A 2.5 kg floor robot rests at the front on a swivelling caster. This part joins the caster's cup to the body and is the axis it swivels on.

Heights are from the part's lower end.
- Cup: a plastic hole from 0 to 7.5, which narrows downward from 4.06 to 3.9. The part must stay fixed in it.
- Body: a greased plastic socket of 4.2, from 8.0 up to a closed end at 29.5, which takes the weight.
- A split spring ring, 1.0 wide, 4.6 across when free and 3.45 in the bore when squeezed, holds the part in the socket. Cup and part must still pull out by hand for cleaning.
- Load: about 7 N upward. If the cup strikes a door strip, up to 24 N pushes sideways at height −22.
- It must swivel freely.
- Make 60,000 a year.

The sideways blow decides the strength. From height −22 to the socket's mouth is about 30 mm, so the stem bends under 24 × 30 = 720 N mm. At 4 mm across that is about 115 MPa, which suits low-carbon steel but not a plastic pin moulded onto the cup. Cold heading makes such a pin quickly and with little waste, all but the ring's groove, which is rolled in afterwards; its lower end is pressed into the cup's narrowing hole.

The stem is 29.5 long, so 21.5 of it runs in the socket and keeps the caster upright.

Its upper end is crowned to a flat only 1.2 across. The weight rests close to the axis and hardly brakes the swivel.

The ring's groove is 3.2 across and 1.2 wide, at 23 from the lower end. It weakens the stem, so it sits far up the socket, where little of the bending is left.

CAD program (CadQuery, mm):

```python
"""Caster stem. It runs 21.5 deep in a greased socket and carries the robot on its crown; it pulls out by hand with its grip ring."""

import cadquery as cq

STEM_D = 4
STEM_Z = (26, 55.5)

STEM_GROOVE = (3.2, 23, 1.2)  # for the grip ring: diameter, height, width
STEM_R, STEM_LENGTH = STEM_D / 2, STEM_Z[1] - STEM_Z[0]
STEM_PROFILE = [(0, 0), (STEM_R - 0.4, 0), (STEM_R, 0.5), (STEM_R, STEM_LENGTH - 0.9), (STEM_R - 0.5, STEM_LENGTH - 0.4), (0.6, STEM_LENGTH), (0, STEM_LENGTH)]

d, z, width = STEM_GROOVE
stem = cq.Workplane("XZ").polyline(STEM_PROFILE).close().revolve(360, (0, 0), (0, 1))
groove = cq.Workplane("XY").workplane(offset=z).circle(STEM_D).circle(d / 2).extrude(width)

result = stem.cut(groove)
```
